The insulating body of a 125 A, 500 V fuse switch, one of a row at 53 mm pitch, carries its conductors, keeps phases 8 mm apart through air and lets out 42 W. From the unit's middle on the busbars' front face (z up, depth forward), contact jaws 9.5 mm high on 12 × 3 mm straps stand at x = ±12.5, z = 74.4 and 6.9, and at x = 0, z = −4.6 and −72.1; the fuses between them reach past depth 90, a rear plate closes the back at depth 24, terminals sit 14.8 mm apart at z = −90.1, and a cover with side cheeks turns 85° about z = −91.6, depth 65.6. Arc chutes 14 mm wide stand before the three feed jaws, hoods and end shields snap on, a busbar latch passes its 2.5 × 7.5 mm pull rod forward through the body at x = 20.05, z = −50.75 and has its return spring at x = 7.65, z = −70.7, three busbar springs push forward with 85 N each, opening takes 200 N by hand against 330 N at the jaws, and 50,000 are needed yearly.

The body has to hold six jaws against 330 N and part three phases within a 53 mm pitch. It is injection moulded in flame-retardant PA6-GF30, which insulates and forms walls, pivots and terminal pockets in one piece.

A floor, mostly 2.5 mm thick, crosses the body. The straps lie behind it and the jaws stand through 9.7 mm high windows, so opening presses the straps against the floor. Walls draft 0.5° both ways from there; the sides are 1.8 mm thick at the floor.

The width of 52 mm leaves 1 mm between units. Below z = −46.5 it drops to 47 mm, which gives each cover cheek 2.5 mm. Hand and jaws leave about 330 − 200 = 130 N on the hinge. On opening it drives the cheeks rearward, off the pivots and onto the two 1.8 mm guide arcs behind them. At an arc's outer edge, spread over 10 mm, 65 N gives 65 × 2.5 / (10 × 1.8² / 6) = 30 MPa in bending, and conditioned PA6-GF30 stands about 100 MPa. Closing loads the two 5.2 mm pivots instead; as much force there gives 65 / 21 = 3 MPa in shear.

Each feed jaw has its own walled arc chamber. The wall between the upper fuses reaches 15 mm beyond the rim, because the fuses do too. Ten 2 × 17 mm slots in each side let heat out.

CAD program (FreeCAD, mm):

```python
"""Housing. The origin is the unit's middle on the busbars' front face; z is up and y points rearward, so depth is -y."""

import FreeCAD as App
import Part
from FreeCAD import Vector
import math

DRAFT, WALL, SHEET = 0.5, 1.8, 1.6  # draft angle; walls of the housing; ribs and hoods
HALF_W, LOW_W, HALF_H, STEP_Z = 26, 23.5, 97, -46.5  # below the step it is narrower, for the cover's cheeks
RIM, BACK = -76, -24
LEDGE_Y, LEDGE_Z, FLANGE_Y = -37.3, 101.6, -35  # ledge at each end, for the shield and the panel cover
LEVELS, LEVEL_SPANS = (32, 60, 70), ((-13, -3), (5, 15))
VENT_Y, VENT_PITCH, VENT_Z, VENT = -60.7, 4.5, (29.2, 49.6), (2, 17)
LOW_VENT_Y, LOW_VENT_Z, LOW_VENT = (-52, -47.5), -53.8, (2, 10)
OVALS, OVAL = ((-42.5, 79.5), (-68, 75.3), (-42.5, 39.3), (-47.6, -62.3), (-52.4, -62.3)), (3.4, 5)
SNAP_WINDOW, SNAP_Y, SPARE_Y, PLATE_SNAP_Y = (4.5, 2.6), -60.5, -70.5, -32.2
UPPER_SNAP, MIDDLE_SNAP, PLATE_SNAPS = 90.4, -40.3, (79.3, -29.3)
LOWER_SNAP = -74.5
FLOOR_SNAP = (22.6, 6.5)
PRY_X, PRY = 10, (2.8, 1.5)  # notches for a screwdriver
TOP_FIELD = (15, -55.5)  # a sunk field on top: half its width, its front edge
FLOOR_F, FLOOR_B, REAR_WALLS = -45.7, -43.2, -34
SCREWS, SCREW_BOSS, SCREW_PILOT = ((0, 88), (0, 28), (-5.2, -26.3), (4, -61.3)), 6.4, 2.3
PIVOT, PIVOT_D, OPEN = (-65.6, -91.6), 5.2, 85  # of the cover
IN_W, IN_LOW, IN_H = HALF_W - WALL, LOW_W - WALL, HALF_H - WALL
FUSE_X = 12.5
FUSE_Z = 40
BLADE_Y = -56
BODY_END = 27
BODY_BACK = BLADE_Y + 8
FUSES = ((-FUSE_X, FUSE_Z), (0, -FUSE_Z), (FUSE_X, FUSE_Z))  # L1, L2, L3
SEAT_B = BLADE_Y - 35.3
GUARDS = [round(PIVOT[1] + math.dist(PIVOT, (BODY_BACK, z + BODY_END)) + 0.35, 1) for _, z in FUSES]
GUARD_T = 1.35
LOW_GUARD = -FUSE_Z - BODY_END - 0.4
LOWER_HOOD_Z = -70
PHASE_WALL = (FUSE_Z - 29.4, FUSE_Z + 29.4)  # between the upper fuses, 10 mm of creepage round its ends
JAW_SPAN = 58
JAW_W = 9.5
RING_Z = 0.3
FEED_JAWS = [(x, guard + GUARD_T + JAW_W / 2) for (x, _), guard in zip(FUSES, GUARDS)]
OUT_JAWS = [(x, z - JAW_SPAN - JAW_W) for x, z in FEED_JAWS]
CHAMBER = (6.9, 3.9)
FLUE = 3.9
CHAMBER_T = 1.5
FLUE_TOPS = (11, 13.1, 11)
CHUTE_Y = -75.8
CHUTE_CHEEK = (7.7, 8.2)
CHUTE_B = CHUTE_Y + CHUTE_CHEEK[0] / 2
CHUTE_F = CHUTE_Y - CHUTE_CHEEK[0] / 2 - 0.1
PLATE_F = -26
RECESS = 1
FEET = ((-7.5, 65.7), (0, 4.1), (-7.5, -58))  # where the pressure springs stand
POST_Y, BAR_SPRING, LATCH_SPRING = -25.5, (1.3, 7.2), (0.55, 5)  # springs' seat; wire and outside
LATCH_POST = (7.65, -70.7)
LATCH_SEAT = -16.5
ROD = (18.8, 21.3, -54.5, -47)
TERMINAL_PITCH = 14.8
TERMINAL_Z = -90.1
TONGUE_Y = -55
CABLE_H = 11
TERMINAL_SCREW = 16
CAGE_W = 13.1
CAGE_L = 9.6
CAGE_T = 1.5
POCKET_W, POCKET_Z, ROOF_Z, ROOF_Y, ROOF_T = 13.8, -78.3, -82.6, TONGUE_Y - TERMINAL_SCREW - 0.3, 1.5
GUARD_Y = -69.3
TERMINALS = (-TERMINAL_PITCH, 0, TERMINAL_PITCH)
STRAP_T = 3
PAD_END = 81
JOG = ((-37, 0), (-46, 2.6), (-55.3, 2.6), (-64.3, 0))  # L3's outgoing strap makes way for the pull rod
HOOD_Y, MIDDLE_Y = -75.8, -77.5
CHEEK_R, CHEEK_SLOT, GUIDE_ARC = 28.7, (7.9, 15.8), (-10, 80)  # from the pivot; the guide's start and sweep. The stop bears about 55 N at the grip
DETENT_Z = 81


def box(u0, u1, v0, v1):
    return (u0, v0), (u1, v0), (u1, v1), (u0, v1)


def moved(outline, du, dv):
    return [(u + du, v + dv) for u, v in outline]


def both(*outlines):
    return [[(side * u, v) for u, v in outline] for outline in outlines for side in (1, -1)]


def whole(half):
    """The symmetric outline of which this is the right half."""
    return [(-u, v) for u, v in reversed(half)] + list(half)


def face(points):
    return Part.Face(Part.makePolygon([*points, points[0]]))


def narrowed(outline, by):
    """The outline with all its sides moved inward."""
    points = [Vector(u, v, 0) for u, v in outline]
    sides = list(zip(points, points[1:] + points[:1]))
    if sum(a.cross(b).z for a, b in sides) < 0:
        by = -by
    normals = [Vector(a.y - b.y, b.x - a.x, 0).normalize() for a, b in sides]
    corners = []
    for i, point in enumerate(points):
        m, n = normals[i - 1], normals[i]
        corner = point + (m + n) * (by / (1 + m.dot(n)))
        corners.append((corner.x, corner.y))
    return corners


def rib(y0, y1, *outlines, lean=DRAFT):
    """Outlines (x, z), drafted from y0 to y1. With lean, the draft, they narrow on their way; if it is negative they widen."""
    solids = []
    for outline in outlines:
        inset = abs(y1 - y0) * math.tan(math.radians(lean))
        first = [Vector(x, y0, z) for x, z in outline]
        last = [Vector(x, y1, z) for x, z in narrowed(outline, inset)]
        sides = [face([first[i - 1], first[i], last[i], last[i - 1]]) for i in range(len(first))]
        solids.append(Part.Solid(Part.Shell([face(first), face(last), *sides])))
    return solids


def across(half, *outlines):
    """Outlines (y, z), from the middle to both sides."""
    return [face([Vector(-half, y, z) for y, z in outline]).extrude(Vector(2 * half, 0, 0)) for outline in outlines]


def with_mirrored(solids):
    return solids + [s.mirror(Vector(0, 0, 0), Vector(1, 0, 0)) for s in solids]


def from_pivot(y, z, angle=0.0):
    """Where a point of the cover lies when it is open by this angle."""
    c, s = math.cos(math.radians(angle)), math.sin(math.radians(angle))
    return PIVOT[0] + y * c - z * s, PIVOT[1] + y * s + z * c


def inside():
    """The housing's inner outline."""
    return whole(((IN_W, IN_H), (IN_W, STEP_Z + WALL), (IN_LOW, STEP_Z + WALL), (IN_LOW, -IN_H)))


def chamber(gap, z0, z1):
    """Half an arc chamber with its flue, so far outside the inner face."""
    (half, knee), slant = CHAMBER, 0.4 * gap
    return (half + gap, z0), (half + gap, knee + slant), (FLUE + gap, knee + half - FLUE + slant), (FLUE + gap, z1)


def chamber_walls(jaw, z0, z1):
    return [moved(wall, *jaw) for wall in both((*chamber(CHAMBER_T, z0, z1), *chamber(0, z0, z1)[::-1]))]


def fork(end):
    """The walls round the middle phase, closed at the top, down to end."""
    jaw, top = FEED_JAWS[1], FLUE_TOPS[1]
    return *chamber_walls(jaw, end - jaw[1], top), moved(box(-FLUE - 1, FLUE + 1, top - CHAMBER_T, top), *jaw)


def stem(z0, z1):
    return box(-WALL / 2, WALL / 2, z0, z1)


def slot(y, z, width, height):
    """An upright slot on the right side."""
    r, h = width / 2, height / 2 - width / 2
    a, b = Vector(HALF_W, y + r, z - h), Vector(HALF_W, y + r, z + h)
    c, d = Vector(HALF_W, y - r, z + h), Vector(HALF_W, y - r, z - h)
    return Part.Face(Part.Wire([
        Part.LineSegment(a, b).toShape(),
        Part.Arc(b, Vector(HALF_W, y, z + h + r), c).toShape(),
        Part.LineSegment(c, d).toShape(),
        Part.Arc(d, Vector(HALF_W, y, z - h - r), a).toShape(),
    ]))


def side_openings():
    """Vents and snap windows of the housing's right wall, as the slide's pins that form them."""
    holes = [slot(VENT_Y + i * VENT_PITCH, z, *VENT) for z in VENT_Z for i in range(-2, 3)]
    holes += [slot(y, LOW_VENT_Z, *LOW_VENT) for y in LOW_VENT_Y]
    holes += [slot(y, z, *OVAL) for y, z in OVALS]
    snaps = [(y, z) for y in (SNAP_Y, SPARE_Y) for z in (UPPER_SNAP, MIDDLE_SNAP)]
    snaps += [(PLATE_SNAP_Y, z) for z in PLATE_SNAPS] + [(SNAP_Y, LOWER_SNAP)]
    half_y, half_z = SNAP_WINDOW[0] / 2, SNAP_WINDOW[1] / 2
    for snap in snaps:
        holes.append(face([Vector(HALF_W, y, z) for y, z in moved(box(-half_y, half_y, -half_z, half_z), *snap)]))
    return [f.extrude(Vector((IN_W if f.CenterOfMass.z > STEP_Z else IN_LOW) - HALF_W - 0.3, 0, 0)) for f in holes]


CABLE_ENTRIES = [Part.makeBox(CAGE_W - 2 * CAGE_T, CABLE_H, 3, Vector(x - CAGE_W / 2 + CAGE_T, TONGUE_Y + STRAP_T, 0.4 - IN_H - 3)) for x in TERMINALS]


def terminal_pockets():
    """Each guides a terminal frame, and is open above it for the strap."""
    pockets = []
    for y, top in ((ROOF_Y, TERMINAL_Z + CAGE_L / 2 + 0.4), (TONGUE_Y, POCKET_Z)):
        pockets += rib(FLOOR_B, y, *[box(x - POCKET_W / 2, x + POCKET_W / 2, -IN_H, top) for x in TERMINALS])
    return pockets


def spring_post(x, z, y, seat, spigot, length):
    return (rib(FLOOR_B - RECESS, y, box(x - SHEET / 2, x + SHEET / 2, z - seat / 2, z + seat / 2))
            + rib(y, y + length, box(x - 0.55, x + 0.55, z - spigot / 2, z + spigot / 2)))


def widened(x0, x1, z0, z1, gap):
    return box(x0 - gap, x1 + gap, z0 - gap, z1 + gap)


# Body: the ends lean in toward the front, the sides are formed by slides
end = ((BACK, HALF_H + 0.3), (RIM, HALF_H - 0.2))
ledge = ((BACK, LEDGE_Z), (LEDGE_Y, LEDGE_Z - 0.15), (LEDGE_Y, HALF_H), (BACK, HALF_H))
body = across(LOW_W, (*end, *[(y, -z) for y, z in end[::-1]]), ledge, [(y, -z) for y, z in ledge])
body += across(HALF_W, (*end, (RIM, STEP_Z), (BACK, STEP_Z)), *[box(FLANGE_Y, BACK, s * (LEDGE_Z - WALL), s * (LEDGE_Z - 0.15)) for s in (1, -1)],
               box(FLANGE_Y, BACK, -HALF_H - 0.1, -IN_H))
housing = body[0].fuse(body[1:]).removeSplitter()
housing = housing.cut(rib(FLOOR_F, RIM, inside(), lean=-DRAFT))
housing = housing.cut(rib(FLOOR_B, BACK, inside(), lean=-DRAFT))
housing = housing.cut(rib(LEDGE_Y + WALL, BACK, *[box(-IN_LOW + 0.1, IN_LOW - 0.1, s * (IN_H - 1), s * (LEDGE_Z - 2)) for s in (1, -1)], lean=-DRAFT))
housing = housing.cut(rib(RIM, RIM + PRY[1], *both(*[box(PRY_X - PRY[0] / 2, PRY_X + PRY[0] / 2, s * IN_H, s * LEDGE_Z) for s in (1, -1)]), lean=0))
housing = housing.cut(across(TOP_FIELD[0], box(LEDGE_Y, TOP_FIELD[1], HALF_H - 0.15, HALF_H + 1)))

# Arc chambers with ledges for the chutes; the upper ones have flues to the vents in the upper hood
ribs = rib(FLOOR_F, CHUTE_F, *fork(GUARDS[1] + GUARD_T + 0.1))
for jaw in FEED_JAWS[::2]:
    ribs += rib(FLOOR_F, CHUTE_F, *chamber_walls(jaw, 0.1 - JAW_W / 2, FLUE_TOPS[0]))
    ribs += rib(FLOOR_F, HOOD_Y + SHEET, *[moved(wall, *jaw) for wall in both(box(FLUE, FLUE + CHAMBER_T, FLUE_TOPS[0] - 1, IN_H + 0.7 - jaw[1]))])
ribs += rib(FLOOR_F, CHUTE_B, *[moved(support, *jaw) for jaw in FEED_JAWS for support in both(box(6.1, 7.6, -4.4, -1.8), box(6.1, 7.6, 2.4, 3.9))])
housing = housing.fuse(ribs).removeSplitter()

# Phase walls before and behind the floor
lane, flue_top = (CHAMBER[0], CHAMBER[0] + CHAMBER_T), FEED_JAWS[1][1] + FLUE_TOPS[1] - 1
ribs = rib(FLOOR_F, MIDDLE_Y + SHEET, stem(flue_top, PHASE_WALL[0] + 1))
ribs += rib(FLOOR_F, SEAT_B + 0.3, stem(*PHASE_WALL))
ribs += rib(FLOOR_F, HOOD_Y + SHEET, stem(FUSE_Z, DETENT_Z - 4), *both(box(*lane, -IN_H - 0.7, LOWER_HOOD_Z)))
ribs += rib(FLOOR_F, GUARD_Y, *both(box(*lane, ROOF_Z, LOW_GUARD)))
jogged = [(lane[side] - jog, z) for side, way in ((0, 1), (1, -1)) for z, jog in ((-20, 0), *JOG, (POCKET_Z, 0))[::way]]
ribs += rib(FLOOR_B, REAR_WALLS, jogged, box(-lane[1], -lane[0], POCKET_Z, -20), stem(flue_top, IN_H + 0.5))
ribs += rib(FLOOR_B, REAR_WALLS + 1.5, *fork(-21))
for y, top in ((REAR_WALLS, POCKET_Z + 1), (REAR_WALLS + 1.5, ROOF_Z)):
    ribs += rib(FLOOR_B, y, *both(box(POCKET_W / 2, TERMINAL_PITCH - POCKET_W / 2, 1.5 - LEDGE_Z, top)))
housing = housing.fuse(ribs).removeSplitter()

# Terminal pockets under a roof with key holes, cable entries
housing = housing.fuse(rib(FLOOR_F, ROOF_Y - ROOF_T, box(-IN_LOW - 0.8, IN_LOW + 0.8, -IN_H - 0.8, ROOF_Z))).removeSplitter()
housing = housing.cut(terminal_pockets())
housing = housing.cut([Part.makeCylinder(2.25, 2 * ROOF_T, Vector(x, ROOF_Y - ROOF_T, TERMINAL_Z), Vector(0, 1, 0)) for x in TERMINALS])
housing = housing.cut(CABLE_ENTRIES)

# Ribs that part the bare cable ends and keep a finger from the frames
housing = housing.fuse(rib(LEDGE_Y, TONGUE_Y, *both(*[box(x0, x1, 1.2 - LEDGE_Z, -IN_H - 0.5) for x0, x1 in ((5.7, TERMINAL_PITCH - 5.7), (TERMINAL_PITCH + 5.7, LOW_W - 1.3))]))).removeSplitter()

# Windows that key the jaws, and for the middle hood's long arms and the pull rod; room for the two short feed straps to give
for jaws, ring in ((FEED_JAWS, RING_Z), (OUT_JAWS, -RING_Z)):
    housing = housing.cut(rib(FLOOR_B, FLOOR_F, *[moved(window, *jaw) for jaw in jaws for window in (box(-5.9, 5.9, -4.85, 4.85), box(-6.85, 6.85, ring - 1.9, ring + 1.9))], lean=0))
housing = housing.cut(rib(FLOOR_B, FLOOR_F, *both(moved(box(-2.3, 0.45, -2.8, 2.8), *FLOOR_SNAP)), widened(*ROD, 0.15), lean=0))
housing = housing.cut(rib(FLOOR_B, FLOOR_B - RECESS, box(-23.7, -1.1, 41, PAD_END + 0.5), whole(((6.4, -19), (6.4, -0.7), (5.2, 0.5))), lean=0))

# Spring posts and screw bosses
posts = rib(FLOOR_B - RECESS, REAR_WALLS, moved(box(0, -FEET[0][0], -SHEET / 2, SHEET / 2), *FEET[0]))
for x, z in FEET:
    posts += spring_post(x, z, POST_Y, BAR_SPRING[1], 4.3, 16)
    posts += rib(FLOOR_B - RECESS, POST_Y, box(x, x + 4.5, z - SHEET / 2, z + SHEET / 2))
posts += spring_post(*LATCH_POST, LATCH_SEAT, LATCH_SPRING[1] + 0.4, 3.2, 7)
posts += [Part.makeCone(SCREW_BOSS / 2, SCREW_BOSS / 2 - 0.2, PLATE_F - FLOOR_B, Vector(x, FLOOR_B, z), Vector(0, 1, 0)) for x, z in SCREWS]
housing = housing.fuse(posts).removeSplitter()
housing = housing.cut([Part.makeCylinder(SCREW_PILOT / 2, PLATE_F - FLOOR_B, Vector(x, FLOOR_B, z), Vector(0, 1, 0)) for x, z in SCREWS])

# Each side: vents, level lines, pivot, the rib on which the open cover rests, and the arc that keeps its cheek on the pivot
lines = [Part.makeBox(0.2, 0.4, z1 - z0, Vector(HALF_W - 0.2, -y - 0.2, z0)) for y in LEVELS for z0, z1 in LEVEL_SPANS]
housing = housing.cut(with_mirrored(side_openings() + lines))

rest = ((RIM, -86), *[from_pivot(y, CHEEK_SLOT[0] + relief, OPEN) for y, relief in ((5, 0.3), (9.3, 0), (12.5, 0), (12.6, 1.1))], (RIM, -80.5))
pivot = Part.makeCylinder(PIVOT_D / 2, HALF_W - LOW_W, Vector(LOW_W, *PIVOT), Vector(1, 0, 0))
angles = [GUIDE_ARC[0] + GUIDE_ARC[1] * t for t in (0, 0.5, 1)]
inner, outer = [[Vector(LOW_W, *from_pivot(r, 0, angle)) for angle in angles] for r in (CHEEK_R + 0.3, CHEEK_R + 0.3 + WALL)]
guide = Part.Face(Part.Wire([
    Part.Arc(*inner).toShape(),
    Part.LineSegment(inner[2], outer[2]).toShape(),
    Part.Arc(*outer[::-1]).toShape(),
    Part.LineSegment(outer[0], inner[0]).toShape(),
]))
out = Vector(HALF_W - LOW_W, 0, 0)
housing = housing.fuse(with_mirrored([face([Vector(LOW_W, y, z) for y, z in rest]).extrude(out), pivot, guide.extrude(out)]))

result = housing.removeSplitter()
Part.show(result)
```
